- Front half of the white cover over a robot's right hip.
- Datum: the leg's yaw axis at the seam with the thigh; x outward, y forward, z up.
- Thigh cover below: its outline reaches from x = −78 to 61 and y = ±72. This cover starts at z = 0.6.
- A rear half meets it at y = −6. One M3 screw joins the two at x = −70, z = 9.
- A bracket's upright, 16 mm thick, has its front face at y = −34. Two M3 screws come through it from behind at x = 11.5 and 24, z = 23. The bracket's base fills the space up to z = 12.
- A hip drive in a black cap of 53 mm radius lies along y at z = 85, and reaches forward to y = 35. This cover rolls round it, 25° inward and 45° outward.
- No screws in front; gloss finish; 50 a year.

The drive's cap stays behind while this cover rolls, so the cover can't close over it. It forks instead: in front, a cheek rises past the cap, its edges 1 mm clear of it; at the sides, the wall is cut away above a sloping line.

With no screws in front, the fixing has to come from the bracket behind the drive. Two 11 mm posts run from the front skin back to the upright, over 100 mm long. They pass through the one free lane, above the bracket's base at z = 12 and below the cap. At their nearest they stay more than 4 mm off the cap, at any roll angle, because on that side the cap is round about that axis. Inserts in their ends take the screws.

A lug on the seam, with a third insert, holds the inner edge to the rear half. The shell has a 2.2 mm wall. Curves, posts and lug come out of the powder printer in one piece of PA12, which is then filled and painted.

The model, in CadQuery:

```python
"""Right hip dome front.

z counts from the ground: the seam with the thigh is at z = 772. Forward is -y.
The left cover is drawn first, with x outward, and then mirrored: in the result outward is -x.
"""

import math
import cadquery as cq

HIP_ROLL_Y = 34
THIGH_SEAM_Z = 772
WALL = 2.2
GAP = 0.6
# rows of (z, x0, x1, y0, y1, n)
HIP_DOME = [(THIGH_SEAM_Z + GAP, -78, 61, -72, 72, 2.6), (784, -77, 60, -72, 72, 2.7), (802, -69.5, 60, -71, 71, 2.8), (822, -59.5, 59, -70, 70, 3.0),
            (845, -58, 58, -69, 69, 3.1), (915, -58, 57, -68, 68, 3.1)]
HIP_CROWN = (58, 0.33)
POST = 11
INSERT = 5
SPLIT = 0.2
COVER_SCREW = 16
SEAM = 6
DOME_POSTS = [(x, 795, HIP_ROLL_Y) for x in (11.5, 24)] + [(-70, 781, SEAM)]
FAR = 2000
SEAT_Y = COVER_SCREW - INSERT       # a lug's depth: from the seam to the head of its screw


def section(z, x0, x1, y0, y1, n):
    """The outline across a row: x0 to x1 wide, y0 to y1 deep. n: 2 an ellipse, 3 full, 6 nearly square."""
    x, half, edges = (x0 + x1) / 2, (x1 - x0) / 2, []
    for high in (y0, y1):
        turns = [k * math.pi / 200 for k in range(201)]
        rise = [abs(math.sin(t)) ** (2 / n) if 0 < k < 200 else 0 for k, t in enumerate(turns)]
        fine = [(x + half * math.copysign(abs(math.cos(t)) ** (2 / n), math.cos(t)), high * r) for t, r in zip(turns, rise)]
        run = [0]
        for a, b in zip(fine, fine[1:]):
            run.append(run[-1] + math.dist(a, b))
        fine = [cq.Vector(*p, z) for p in fine]
        points = [fine[0]]
        for k in range(1, 12):
            s = run[-1] * k / 12
            i = max(j for j in range(200) if run[j] <= s)
            points.append(fine[i] + (fine[i + 1] - fine[i]) * ((s - run[i]) / (run[i + 1] - run[i])))
        points.append(fine[-1])
        ways = [cq.Vector(0, way * math.copysign(run[-1] / 12, high), 0) for way in (1, -1)]
        edges.append(cq.Edge.makeSpline(points, tangents=ways, parameters=list(range(13)), scale=False))
    return cq.Wire.assembleEdges(edges)


def rounded(row, depth, power):
    """Rows that close the top over depth: power 1 gives a dome, a small power a barrel."""
    z, x0, x1, y0, y1, n = row
    x = (x0 + x1) / 2
    return [(z - depth * (1 - math.sqrt(1 - f * f)), x + (x0 - x) * f, x + (x1 - x) * f, y0 * f ** power, y1 * f ** power, n)
            for f in (1, 0.99, 0.97, 0.93, 0.87, 0.8, 0.7, 0.6, 0.5, 0.4, 0.3, 0.2, 0.12)]


def even(rows, count=32):
    """Rows at even steps, on curves that pass through the given ones and never overshoot them."""
    steps = [math.hypot(b[0] - a[0], max(abs(v - u) for u, v in zip(a[1:5], b[1:5]))) for a, b in zip(rows, rows[1:])]
    rates = [[(v - u) / h for u, v in zip(a, b)] for a, b, h in zip(rows, rows[1:], steps)]
    slopes = [rates[0], *([2 * p * q / (p + q) if p * q > 0 else 0 for p, q in zip(a, b)] for a, b in zip(rates, rates[1:])), rates[-1]]
    out = []
    for i in range(count):
        s, k = i * sum(steps) / (count - 1), 0
        while k < len(steps) - 1 and s > steps[k]:
            s, k = s - steps[k], k + 1
        t, h = s / steps[k], steps[k]
        out.append([(1 + 2 * t) * (1 - t) ** 2 * a + t * (1 - t) ** 2 * h * p + t * t * (3 - 2 * t) * b + t * t * (t - 1) * h * q
                    for a, b, p, q in zip(rows[k], rows[k + 1], slopes[k], slopes[k + 1])])
    return out


def body(wall=0.0):
    """The smooth solid through the dome's rows, closed by its crown. With wall: the room inside."""
    rows = []
    for k, r in enumerate(HIP_DOME):
        a, b = HIP_DOME[max(k - 1, 0)], HIP_DOME[min(k + 1, len(HIP_DOME) - 1)]
        rows.append((r[0], *(r[i] + wall * math.hypot(1, (b[i] - a[i]) / (b[0] - a[0])) * (1 if i % 2 else -1) for i in range(1, 5)), r[5]))
    first, *middle, last = rows
    first = (first[0] - wall / 4, *first[1:])
    last = (last[0] - wall, *last[1:])
    rows = [first, *middle, *rounded(last, HIP_CROWN[0] - wall, HIP_CROWN[1])]
    return cq.Workplane(obj=cq.Solid.makeLoft([section(*r) for r in even(rows)]))


def insert_hole(x, y, z):
    """For a heat-set insert M3 whose face lies at y."""
    face = cq.Workplane("XZ", origin=(x, y, z))
    return face.circle(2).extrude(INSERT).union(face.circle(1.7).extrude(INSERT + 3))


def make_left_hip_dome_front():
    """The front half of the shell. Screws go in from behind, through the frame or through lugs on the seam, into its inserts."""
    skin = body(WALL / 2)
    # forks over the hip cap
    forks = (
        cq.Workplane("XZ", origin=(0, HIP_ROLL_Y + 0.5, 0))
        .polyline([(-90, 800), (-60, 812), (90, 832), (90, 930), (-90, 930)])
        .close()
        .extrude(2 * HIP_ROLL_Y + 2.5)
        .edges("|Y")
        .edges(cq.selectors.NearestToPointSelector((-60, 0, 812)))
        .fillet(10)
    )
    front_side = cq.Workplane("XZ", origin=(0, SEAM - SPLIT, 0)).rect(2 * FAR, 2 * FAR).extrude(300 + SEAM - SPLIT)
    cover = body().cut(body(WALL)).cut(forks).intersect(front_side)

    for x, z, front in DOME_POSTS:
        if front == SEAM:
            lug = (
                cq.Workplane("XZ", origin=(x - 9, SEAM - SPLIT, z))
                .slot2D(18 + POST, POST)
                .extrude(SEAT_Y - SPLIT)
                .intersect(skin)
            )
            # the lugs meet here before the seam shuts
            boss = cq.Workplane("XZ", origin=(x, SEAM, z)).circle(6.5 / 2).extrude(1)
            cover = cover.union(lug).union(boss)
        else:
            post = cq.Workplane("XZ", origin=(x, front, z)).circle(POST / 2).extrude(300).intersect(skin)
            cover = cover.union(post)
        cover = cover.cut(insert_hole(x, front, z))
    return cover


result = make_left_hip_dome_front().mirror("YZ")
```
